Above a jig grinder's spindle, two pairs of curved doors telescope as the yoke strokes 92 mm. They keep grit out and fingers off. Yours is the left door of the inner pair, which stays on the head. It opens by at least 90° for setting the taper.

From the spindle's axis and the head cap's top:
- Hinge: upright 4 mm pin, 90 mm left and 50 mm behind. The cap's five knuckles are 9 mm across and 8.6 mm high, at 18 mm pitch from 10.2 mm up.
- Outer doors: inside radius 103 mm, narrowing to 101 mm beside the hinge. Their lower edge rises to 95 mm.
- Yoke's floor: never below 121 mm.
- Inside: screw heads on the cap, 5 mm high, out to radius 87 mm.
- The right door ends 0.2 mm right of the centre plane.

Only its own weight; 35 °C. 120 a year.

The outer doors leave a ring of space 16 mm wide around the cap's screw heads, and the door has to stand in it. I make it a quarter barrel with an outside radius of 95 mm and a 4 mm wall. That leaves 8 mm to the outer doors in front and 4 mm to the screw heads. Then it runs straight to the hinge.

It stands from 1 to 100 mm above the cap. With the yoke up, the pairs still overlap by 100 - 95 = 5 mm. When it is down, 21 mm remain above.

Sand-cast aluminium A356 gives the curve, the straight part and the 9 mm hinge bead in one light piece. The bead is drilled 4.1 mm for the pin and notched into six knuckles.

The front edge ends 0.2 mm short of the centre plane. It needs no latch, since the shut outer doors hold it in.

The model, in FreeCAD:

```python
"""Left inner door. The origin is on the spindle's axis, 176 mm below the head cap's top."""

import math
import FreeCAD as App
import Part
from FreeCAD import Vector

KNUCKLES = 11
KNUCKLE_BORES = (4.1, 3.99)
INNER_R = 95
INNER_Z = (177, 276)
INNER_HINGE = (90, 50)
INNER_BEAD = 9
DOOR_GAP = 0.2


def polar(r, a, z=0):
    return Vector(r * math.cos(math.radians(a)), r * math.sin(math.radians(a)), z)


def both(a):
    return (-a, a)


def left(spot):
    return (-spot[0], *spot[1:])


def block(xs, ys, zs):
    return Part.makeBox(xs[1] - xs[0], ys[1] - ys[0], zs[1] - zs[0], Vector(xs[0], ys[0], zs[0]))


def disc(d, zs, at=(0, 0)):
    return Part.makeCylinder(d / 2, zs[1] - zs[0], Vector(*at, zs[0]))


def knuckle_gaps(y, d, zs, odd):
    """Where the knuckles of a hinge's other side lie, as seen along x."""
    step = (zs[1] - zs[0]) / KNUCKLES
    return [((y - d / 2 - 1.2, y + d / 2 + 1.2), (zs[0] + k * step - 0.2, zs[0] + (k + 1) * step + 0.2)) for k in range(1 - odd, KNUCKLES, 2)]


def knuckles(door, at, d, zs, odd):
    """Cuts a hinge's bead into knuckles, and drills them for the pin."""
    for gap_y, gap_z in knuckle_gaps(at[1], d, zs, odd):
        gap = block((at[0] - 8, at[0] + 8), gap_y, gap_z)
        gap = gap.makeFillet(1.6, [e for e in gap.Edges if e.BoundBox.XLength > 1])
        door = door.cut(gap)
    return door.cut(disc(KNUCKLE_BORES[odd], zs, at))


def curved_door(side, r, wall, heel, zs):
    """A quarter barrel that runs on straight to its heel."""
    z = zs[0]
    outer, inner = [
        Part.Arc(Vector(0, -radius, z), polar(radius, 45 * side - 90, z), Vector(side * radius, 0, z)).toShape()
        for radius in (r, r - wall)
    ]
    straight = Part.makePolygon([Vector(side * x, y, z) for x, y in ((r, 0), (heel[0] + wall / 2, heel[1]), (heel[0] - wall / 2, heel[1]), (r - wall, 0))])
    end = Part.LineSegment(Vector(0, wall - r, z), Vector(0, -r, z)).toShape()
    plan = Part.Face(Part.Wire([outer, *straight.Edges, inner, end]))
    return plan.extrude(Vector(0, 0, zs[1] - zs[0]))


def inner_door_casting(side):
    door = curved_door(side, INNER_R, 4, INNER_HINGE, INNER_Z)
    door = door.fuse(disc(INNER_BEAD, INNER_Z, (side * INNER_HINGE[0], INNER_HINGE[1]))).removeSplitter()
    return door.cut(block(both(DOOR_GAP), (-120, 0), INNER_Z))


part = inner_door_casting(-1)
part = knuckles(part, left(INNER_HINGE), INNER_BEAD, INNER_Z, 0)

result = part.removeSplitter()
Part.show(result)
```
